At the front of a quadcopter, this piece holds a flight camera 19 or 20 mm wide by an M2 screw each side, tilting up from 15 to 45 degrees, and above it an action camera with two 3 mm prongs, 6 mm apart between centres and rounded to 7.5 mm about an M5 bolt. The datum is the centre of the half-round nose of the plate it stands on, 12.4 mm in radius: two posts 5 mm across rise 21.8 mm behind it and 10 mm to each side, between plates at 5.5 and 25.5 mm height, the upper one starting 17 mm back, and arms fill the space below 5.5 mm from 16.5 mm back. Propellers sweep to within 19 mm of the centre line, and the camera's aim must hold in a car at 60 °C.

One printed PETG piece holds both cameras; it is stiff enough to keep their aim and does not soften at 60 °C. It prints upright on its rail, with supports under the hoops, roof and sleeves.

The U-shaped rail stands on the nose. Behind 15.8 mm the cheeks step up over the arms and blend into two sleeves. These stop 0.2 mm short of each plate, so the post screws never squeeze plastic. Each 5.2 mm bore grips its post only at a short band of ribs.

The cheeks are 20.2 mm apart and 2.2 mm thick; a 19 mm camera takes washers. An oval opening, 28 × 17 mm, leans 31°, near the middle of the tilt range. A second hole and a slot take cameras with two screws a side.

On top, three lugs leave 3.3 mm gaps for the prongs, hollowed to 7.8 mm radius about the bolt. A hexagonal pocket keeps the M5 nut from turning.

The model, in CadQuery:

```python
"""Camera cage."""

from math import asin, atan2, cos, hypot, radians, sin, sqrt, tau
import cadquery as cq

PLATE_T, ARM_T, POST_L = 1.5, 4, 20
Z_BOTTOM = 2  # the frame stands on the heads of its four pivot screws
Z_ARM = Z_BOTTOM + PLATE_T
Z_MIDDLE = Z_ARM + ARM_T
Z_POST = Z_MIDDLE + PLATE_T
Z_TOP = Z_POST + POST_L
FRONT_POST = (-57.2, 10)
POST_D = 5
M2_PRINTED = 2.3
NOSE_X = -79
NOSE_R = 12.4
RIB_LEAD = 0.6
SLEEVE_D, SLEEVE_BORE = 7.4, POST_D + 0.2
SLEEVE_GRIP, SLEEVE_BAND = 0.05, 1  # a sleeve slides down its post, and only a band of short ribs at its top grips
BORE_RIBS, BORE_RIB_ARC = 3, 40
CAGE_POST = (FRONT_POST[0] - NOSE_X, FRONT_POST[1])
CAGE_PLAY = 0.2  # the cage stands on its rail; its sleeves end short of both plates, so the screws clamp the posts alone
CAGE_STEP, CAGE_H, CAGE_BACK = Z_POST - Z_ARM + CAGE_PLAY, Z_TOP - Z_ARM - CAGE_PLAY, 15.8
CAGE_W, CAMERA_W, SHOULDER_R, ROOF_T, ROOM_R = 24.6, 20.2, 3.4, 1.6, 2  # takes a 20 mm camera, or a 19 mm one with a 0.5 mm washer a side; TPU cheeks would give
LENS_AT, LENS_TILT, LENS_STRAIGHT, LENS_W = (-9.9, 22.6), 31, 11, 17  # the oval opening, on the face of the front hoop
LIP_W, LIP_DEPTH, LIP_R = 22.8, 4, 1.3
COLLAR_DROP, COLLAR_BACK, COLLAR_STRAIGHT, COLLAR_W, COLLAR_T, COLLAR_R = 1.2, 1.5, 12.2, 25, 4.4, 2
THROAT_W, THROAT_STRAIGHT, THROAT_L = 23.2, 13.2, 13
RAIL_H, RAIL_R = 4.2, 1.1  # flush with the cheeks inside: with the cage lifted off, the camera goes in from below
CHIN_X, CHIN_H, CHIN_OUTER_R, CHIN_INNER_R = -4, 4.6, 11, 7.4
CHEEK_SIDE = [(CAGE_POST[0], 2, 0), (CAGE_POST[0], CAGE_H, 0), (15, CAGE_H + 5, -5), (1.6, 24.6, 4), (-4.6, 14, 4), (-3, 2, 0)]
CHEEK_WINDOW = [(-4.8, 13.6, 0.6), (-8.2, 5.7, 1), (-0.9, 5.7, 1), (0.6, 7.2, 1)]
SLEEVE_BLEND_R = 5  # each cheek sweeps out into its sleeve
CAMERA_PIVOT = (-1.7, 16.5)  # for a camera with one M2 screw a side, which tilts from 15 to 45 degrees
TWIN_PIVOT, TWIN_PITCH, TWIN_TILT = (4.8, 18.1), 6, 30  # for one with two; the lower screw runs in the slot
CAMERA_AHEAD, CAMERA_R, ROOM_FRONT = 4.9, 1, 2.3  # room for the camera's body ahead of its screws, its corners, and the hoop left before it
CROWN_W, CROWN_R = 22.4, 1.9
CROWN_BACK, ROOF_GAP_W = CAGE_BACK + 0.4, 16.6  # behind the crown the roof is open between the cheeks
CROWN_SIDE = [(CROWN_BACK, 23.5, 0), (CROWN_BACK - 2, 27.8, 2), (9, 40.1, -10), (0.6, 30.4, 2.2), (9, 38.6, 13.6)]
LUG_SIDE = [(CAGE_BACK, 26, 0), (CAGE_BACK - 7, 36, 7), (-2.3, 30, 0), (4, 26, 0)]
LUGS_W, LUG_T, LUG_GAP, LUG_R, LUG_LEAD, LUG_AT, LUG_HOLE = 18.4, 2.8, 3.3, 2, 0.4, (8.5, 36.7), 5.3
PRONG_ROOM_R, PRONG_FLOOR = 7.8, 1.4  # the gaps' floors are hollowed about the bolt
LUG_NUT_AF, LUG_NUT_DEPTH = 8.2, 2  # a pocket in the right lug keeps an ISO 4032 M5 nut from turning
SIDES = (-1, 1)


def pair(point):
    return [(point[0], side * point[1]) for side in SIDES]


def mirrored(half):
    """A whole outline from its +y half, given from the +x end."""
    return [*half, *((x, -y, r) for x, y, r in reversed(half) if y)]


def outline(plane, circles):
    """The outline round a row of circles and their tangents, taken anticlockwise. Radius 0 is a sharp corner."""
    following = circles[1:] + circles[:1]
    headings = [atan2(v - y, u - x) + asin((r - s) / hypot(u - x, v - y)) for (x, y, r), (u, v, s) in zip(circles, following)]

    def touch(circle, heading):
        return circle[0] + circle[2] * sin(heading), circle[1] - circle[2] * cos(heading)

    path = cq.Workplane(plane).moveTo(*touch(circles[0], headings[-1]))
    for circle, after, come, go in zip(circles, following, headings[-1:] + headings, headings):
        if circle[2]:
            turn = (go - come) % tau if circle[2] > 0 else -((come - go) % tau)
            path = path.threePointArc(touch(circle, come + turn / 2), touch(circle, go))
        path = path.lineTo(*touch(after, go))
    return path.close()


def ribbed_bore(d, height, ribs_d, band, arc=BORE_RIB_ARC, lead=RIB_LEAD):
    """The room inside a tube with a band of ribs at its top, ramped at both ends. No rib stands on the +x side."""
    root, tip = d / 2 + 0.1, ribs_d / 2
    rib = (
        cq.Workplane("XZ")
        .polyline([(root, height - band - 2 * lead), (root, height), (tip, height - lead), (tip, height - lead - band)])
        .close()
        .revolve(arc, (0, 0, 0), (0, 1, 0))
    )
    bore = cq.Workplane("XY").circle(d / 2).extrude(height)
    for i in range(BORE_RIBS):
        bore = bore.cut(rib.rotate((0, 0, 0), (0, 0, 1), 180 - arc / 2 + i * 360 / BORE_RIBS))
    return bore


def sleeve_bore(height):
    return ribbed_bore(SLEEVE_BORE, height, POST_D - SLEEVE_GRIP, SLEEVE_BAND)


def slab(side_view, width, radius):
    """A side view drawn out evenly across the centre line, with the edges of both faces rounded."""
    return outline("XZ", side_view).extrude(width / 2, both=True).faces("|Y").edges().fillet(radius)


def hoop(plane, straight, width, depth, radius, opening=0):
    """One of the two oval hoops round the lens."""
    body = cq.Workplane(plane).slot2D(straight + width, width).extrude(depth)
    if opening:
        body = body.cut(cq.Workplane(plane).slot2D(straight + opening, opening).extrude(depth))
    first = body.faces(cq.selectors.DirectionMinMaxSelector(plane.zDir, False)).val()
    last = body.faces(cq.selectors.DirectionMinMaxSelector(plane.zDir, True)).val()
    return body.newObject([*first.Edges(), *last.outerWire().Edges()]).fillet(radius)


def cage_rail():
    """The U that lies on the nose of the bottom plate, filled at its bend."""
    inside = outline("XY", mirrored([(CAGE_BACK + 1, CAMERA_W / 2, 0), (0, 0, CAMERA_W / 2)])).extrude(RAIL_H)
    rail = (
        outline("XY", mirrored([(CAGE_BACK, NOSE_R, 0), (0, 0, NOSE_R)]))
        .extrude(RAIL_H)
        .cut(inside)
        .faces(">Z")
        .edges("not >X")
        .fillet(RAIL_R)
    )
    behind_chin = cq.Workplane("XY", origin=(CHIN_X, 0, 0))
    chin = (
        cq.Workplane("XY")
        .circle(CHIN_OUTER_R)
        .circle(CHIN_INNER_R)
        .extrude(CHIN_H)
        .cut(behind_chin.box(2 * CHIN_OUTER_R, 2 * CHIN_OUTER_R, CHIN_H, centered=(False, True, False)))
    )
    # square corners behind the chin let a 20 mm camera pass
    corners = behind_chin.box(-CHIN_X, CAMERA_W, CHIN_H, centered=(False, True, False))
    return rail.union(chin).cut(corners)


def cage_cheeks():
    """The two cheeks and the roof as one block, rounded along its top and front, and stepped over the arms."""
    step = cq.Workplane("XY", origin=(CAGE_BACK, 0, 0)).box(CAGE_W, CAGE_W, CAGE_STEP, centered=(False, True, False))
    return (
        outline("XZ", CHEEK_SIDE)
        .extrude(CAGE_W / 2, both=True)
        .faces("|Y")
        .edges("not (<Z or >X)")
        .fillet(SHOULDER_R)
        .cut(step)
    )


def cage_sleeve():
    """The +y sleeve, blended into its cheek."""
    r, cheek = SLEEVE_D / 2, CAGE_W / 2 - CAGE_POST[1]
    reach = sqrt((r + SLEEVE_BLEND_R) ** 2 - (cheek + SLEEVE_BLEND_R) ** 2)
    share = r / (r + SLEEVE_BLEND_R)
    return (
        cq.Workplane("XY", origin=(*CAGE_POST, CAGE_STEP))
        .moveTo(-r, 0)
        .threePointArc((r, 0), (-reach * share, (cheek + SLEEVE_BLEND_R) * share))
        .tangentArcPoint((-reach, cheek), relative=False)
        .lineTo(-reach, 0)
        .close()
        .extrude(CAGE_H - CAGE_STEP)
    )


def cage_lugs():
    gaps = (
        cq.Workplane("XY", origin=(LUG_AT[0], 0, LUG_AT[1]))
        .pushPoints(pair((0, (LUG_T + LUG_GAP) / 2)))
        .box(CAGE_W, LUG_GAP, CAGE_W)
    )
    return (
        slab(LUG_SIDE, LUGS_W, LUG_R)
        .cut(gaps)
        .faces("|Y and (not (<Y or >Y))")
        .edges()
        .chamfer(LUG_LEAD)
    )


def camera_room(front):
    """What the corners of the camera's body sweep about either pivot, and the lens opening, which dips under the prongs."""
    side_view = [(CROWN_BACK, CAGE_STEP, 0), (CROWN_BACK, CAGE_H - ROOF_T, 0),
                 (*TWIN_PIVOT, hypot(CAMERA_AHEAD, (CAMERA_W - TWIN_PITCH) / 2)), (*CAMERA_PIVOT, hypot(CAMERA_AHEAD, CAMERA_W / 2))]
    behind_hoop = cq.Workplane(front).workplane(offset=ROOM_FRONT).rect(4 * CAGE_H, 4 * CAGE_H).extrude(2 * CAGE_H)
    opening = cq.Workplane(front).slot2D(LENS_STRAIGHT + LENS_W, LENS_W).extrude(THROAT_L)
    prongs = (
        cq.Workplane("XZ", origin=(LUG_AT[0], 0, LUG_AT[1]))
        .circle(PRONG_ROOM_R + PRONG_FLOOR)
        .extrude(CAGE_W / 2, both=True)
    )
    return (
        outline("XZ", side_view)
        .extrude(CAMERA_W / 2, both=True)
        .intersect(behind_hoop)
        .faces("|Y")
        .edges()
        .fillet(CAMERA_R)
        .union(opening)
        .cut(prongs)
    )


def twin_slot():
    """The slot for the lower of two screws, bent about the upper one."""
    start, end = radians(270 - TWIN_TILT), radians(270)
    middle = (start + end) / 2
    inner, outer = TWIN_PITCH - M2_PRINTED / 2, TWIN_PITCH + M2_PRINTED / 2

    def at(r, angle):
        return r * cos(angle), r * sin(angle)

    return (
        cq.Workplane("XZ", origin=(TWIN_PIVOT[0], 0, TWIN_PIVOT[1]))
        .moveTo(*at(outer, start))
        .threePointArc(at(outer, middle), at(outer, end))
        .tangentArcPoint(at(inner, end), relative=False)
        .threePointArc(at(inner, middle), at(inner, start))
        .tangentArcPoint(at(outer, start), relative=False)
        .close()
        .extrude(CAGE_W, both=True)
    )


tilt = radians(LENS_TILT)
front = cq.Plane(origin=(LENS_AT[0], 0, LENS_AT[1]), xDir=(sin(tilt), 0, cos(tilt)), normal=(cos(tilt), 0, -sin(tilt)))
behind = cq.Plane(origin=front.toWorldCoords((-COLLAR_DROP, 0, COLLAR_BACK)), xDir=front.xDir, normal=front.zDir)
lip = hoop(front, LENS_STRAIGHT, LIP_W, LIP_DEPTH, LIP_R, LENS_W)
collar = hoop(behind, COLLAR_STRAIGHT, COLLAR_W, COLLAR_T, COLLAR_R)
cheeks, crown, lugs, rail = cage_cheeks(), slab(CROWN_SIDE, CROWN_W, CROWN_R), cage_lugs(), cage_rail()
room, sleeve, bore = camera_room(front), cage_sleeve(), sleeve_bore(CAGE_H - CAGE_STEP)

# the throat that runs back from the hoops, the cheeks, and the crown with its three lugs
above_plate = cq.Workplane("XY").rect(4 * CAGE_H, 4 * CAGE_H).extrude(2 * CAGE_H)
part = (
    cq.Workplane(behind)
    .workplane(offset=COLLAR_T / 2)
    .slot2D(THROAT_STRAIGHT + THROAT_W, THROAT_W)
    .extrude(THROAT_L)
    .intersect(above_plate)
    .union(cheeks)
    .union(crown)
    .union(lugs)
    .union(collar)
    .union(lip)
)

# the camera's room, open behind and below
passage = (
    cq.Workplane("YZ", origin=(CHIN_X, 0, 0))
    .rect(CAMERA_W, 2 * (CAGE_H - ROOF_T))
    .extrude(CAGE_POST[0] - CHIN_X)
    .edges("|X")
    .fillet(ROOM_R)
)
roof_gap = cq.Workplane("XY", origin=(CROWN_BACK, 0, 0)).box(CAGE_W, ROOF_GAP_W, 2 * CAGE_H, centered=(False, True, False))
part = part.cut(room).cut(passage).cut(roof_gap)

# windows and rail
part = (
    part.cut(outline("XZ", CHEEK_WINDOW).extrude(CAGE_W, both=True))
    .cut(cq.Workplane("XY").circle(CHIN_INNER_R).extrude(2 * CHIN_H))
    .union(rail)
)

# sleeves
part = part.union(sleeve).union(sleeve.mirror("XZ"))
for x, y in pair(CAGE_POST):
    part = part.cut(bore.translate((x, y, CAGE_STEP)))

# room for the action camera's prongs and nut
for side in SIDES:
    prong_room = (
        cq.Workplane("XZ", origin=(LUG_AT[0], side * (LUG_T + LUG_GAP) / 2, LUG_AT[1]))
        .circle(PRONG_ROOM_R)
        .extrude(LUG_GAP / 2, both=True)
    )
    part = part.cut(prong_room)
nut = (
    cq.Workplane("XZ", origin=(LUG_AT[0], LUGS_W / 2, LUG_AT[1]))
    .polygon(6, LUG_NUT_AF, circumscribed=True)
    .extrude(LUG_NUT_DEPTH)
)
part = part.cut(nut)

# holes for the camera's screws and the action camera's bolt
screws = cq.Workplane("XZ").pushPoints([CAMERA_PIVOT, TWIN_PIVOT]).circle(M2_PRINTED / 2).extrude(CAGE_W, both=True)
bolt = cq.Workplane("XZ").pushPoints([LUG_AT]).circle(LUG_HOLE / 2).extrude(CAGE_W, both=True)
part = part.cut(screws).cut(twin_slot()).cut(bolt)

result = part
```
